Three live bars stand on edge in a steel busway duct, 600 V and 800 A. We need the insulation under them, which also holds them apart. Origin: duct axis, mid-length; x across, y along; mm.

- Bars: 8.35 thick over their tape, at x -30, -10 and 10, lower edges at z -41, corners of radius 4. At five outlets they are bare for 36.
- Bottom plate: z -42.5. Between outlets it has ribs 4 high at x 0, ±20 and ±40, 15 wide at the root, with 45° flanks.
- Side webs: inner faces at x ±58.3, flat down to z -38, then curving outward.
- Joint barriers begin at y ±1439.
- M6 clamp screws pass at x ±54, y ±1399.
- A short circuit pushes a bar sideways with 47 N/mm, half of it taken here.
- Bars run up to 55 K above the room, and outgrow the duct by 2.8 lengthways.
- Yearly need: 1,000.

At the outlets only this liner separates bare bars from the steel below. It is therefore one length of 2876: a butt under a bare band would open a short, straight path to the plate. Pultruded GRP suits that, being a stiff insulator of constant section that is simply sawn off.

Each bar's edge stands in a groove 8.8 wide and 8 deep. The 0.45 of play lets a hot bar slide. The grooves' backs are bevelled at 45° to sit between the plate's ribs and pass heat to them.

A deck 2.5 thick joins the grooves and carries the sideways push: 23.5 / 2.5 = 9.4 MPa. It is 116 wide, 0.3 short of each web, and lies where the webs are still flat, so the force ends in them. A foot at x 30 props the deck where there is no bar.

Holes of 8.5, drilled through the deck's edges, let the clamp screws pin the liner lengthways. Each end stops 0.8 short of its barrier.

CAD program (FreeCAD, mm):

```python
"""Bottom liner. Runs unbroken from joint to joint, since it alone lies between the bare contacts and the bottom plate. The clamp screws pin it.

Drawn upside down: half a turn about the x axis brings it to its place under the bars, with its grooves open upward.
"""

import math
import FreeCAD as App
import Part
from FreeCAD import Vector

SECTION = 3048  # from joint bolt to joint bolt
THIN = 1.5  # housing sheet; mild steel is folded to an inside radius of one thickness
BAR_H = 80
BAR_R = 3
BAR_PITCH = 20
WAYS = [(k - 1.5) * BAR_PITCH for k in range(4)]  # the fourth way, for a neutral, stays empty
PHASES = WAYS[:3]
WRAP = 1  # glass and polyester tape, class B
LINER = 1.5  # glass-polyester between a bar's edge and the steel, class B
LINER_W, LINER_DECK, LINER_R = 116, 2.5, 0.5  # its deck reaches from web to web, and meets them at their bends
LINER_GROOVE, LINER_DEPTH, LINER_NOTCH = 8.8, 8, 7
LINER_DRILL = 8.5  # the bottom liner is too long for the router, so its notches are drilled through its edges
LINER_PLAY = 0.8  # at each end
BARRIER_L = 170
LINER_SETBACK = BARRIER_L / 2 + LINER_PLAY  # the liners run past the housing, up to the barriers
ROLL_R = 3  # inside radius of the roll-formed side channels
PLATE_Z = BAR_H / 2 + WRAP + LINER  # inner face of top and bottom plate
CLAMP_Y, CLAMP_X = 125, 54  # from the joint bolt
SIDES = (-1, 1)


def rounded_face(corners, y):
    """A face at y from corners (x, z, radius). Only square corners can have a radius."""
    points = [Vector(x, y, z) for x, z, _ in corners]
    edges, ends = [], []
    for i, (point, (_, _, radius)) in enumerate(zip(points, corners)):
        back = (points[i - 1] - point).normalize() * radius
        ahead = (points[(i + 1) % len(points)] - point).normalize() * radius
        ends.append((point + back, point + ahead))
        if radius:
            middle = point + (back + ahead) * (1 - math.sqrt(0.5))
            edges.append(Part.Arc(point + back, middle, point + ahead).toShape())
    for i, (start, _) in enumerate(ends):
        edges.append(Part.LineSegment(ends[i - 1][1], start).toShape())
    return Part.Face(Part.Wire(Part.sortEdges(edges)[0]))


def drill(shape, spots, diameter, depth):
    """Holes square to the XY plane, reaching depth to both sides of it."""
    holes = [Part.makeCylinder(diameter / 2, 2 * depth, Vector(x, y, -depth)) for x, y in spots]
    return shape.cut(holes)


SECTION_CLAMP_YS = [s * (SECTION / 2 - CLAMP_Y) for s in SIDES]


def liner_section(y):
    """A deck with a groove for each bar's edge, whose back fits between the plate's ribs, and a foot in the empty fourth way."""
    edge, half = BAR_H / 2 + WRAP, LINER_GROOVE / 2 + LINER
    mouth, deck = edge - LINER_DEPTH, PLATE_Z - THIN - ROLL_R - LINER_DECK
    top = deck + LINER_DECK
    groove, groove_r = LINER_GROOVE / 2, BAR_R + WRAP
    flat = half * math.tan(math.radians(22.5))  # half a side of the octagonal back
    shoulder = edge - LINER_GROOVE / 2 + flat

    # the side that faces the bars, towards +x
    corners = [(-LINER_W / 2, deck, LINER_R)]
    for x in PHASES:
        corners += [
            (x - half, deck, LINER_R),
            (x - half, mouth, LINER_R),
            (x - groove, mouth, LINER_R),
            (x - groove, edge, groove_r),
            (x + groove, edge, groove_r),
            (x + groove, mouth, LINER_R),
            (x + half, mouth, LINER_R),
            (x + half, deck, LINER_R),
        ]
    corners += [(LINER_W / 2, deck, LINER_R), (LINER_W / 2, top, LINER_R)]

    # foot, then the backs of the grooves, towards -x
    foot = WAYS[-1]
    corners += [
        (foot + LINER_DECK / 2, top, LINER_R),
        (foot + LINER_DECK / 2, PLATE_Z, 0),
        (foot - LINER_DECK / 2, PLATE_Z, 0),
        (foot - LINER_DECK / 2, top, LINER_R),
    ]
    for x in reversed(PHASES):
        corners += [
            (x + half, top, LINER_R),
            (x + half, shoulder, 0),
            (x + flat, PLATE_Z, 0),
            (x - flat, PLATE_Z, 0),
            (x - half, shoulder, 0),
            (x - half, top, LINER_R),
        ]
    corners.append((-LINER_W / 2, top, LINER_R))
    return rounded_face(corners, y)


def liner(length):
    """Insulates the bars' edges and braces them.

    A fault of 50 kA (105 kA peak, shape factor 0.49) pushes a bar sideways with 47 N a mm. The upright flanks of the two
    liners pass that through their decks, at 9 MPa, to the next bar or to the webs, without wedging the plates apart.
    """
    return liner_section(-length / 2).extrude(Vector(0, length, 0))


BOTTOM_LINER_L = SECTION - 2 * LINER_SETBACK
BOTTOM_NOTCHES = [(s * (CLAMP_X + (LINER_DRILL - LINER_NOTCH) / 2), y) for y in SECTION_CLAMP_YS for s in SIDES]

result = drill(liner(BOTTOM_LINER_L), BOTTOM_NOTCHES, LINER_DRILL, PLATE_Z)
Part.show(result)
```
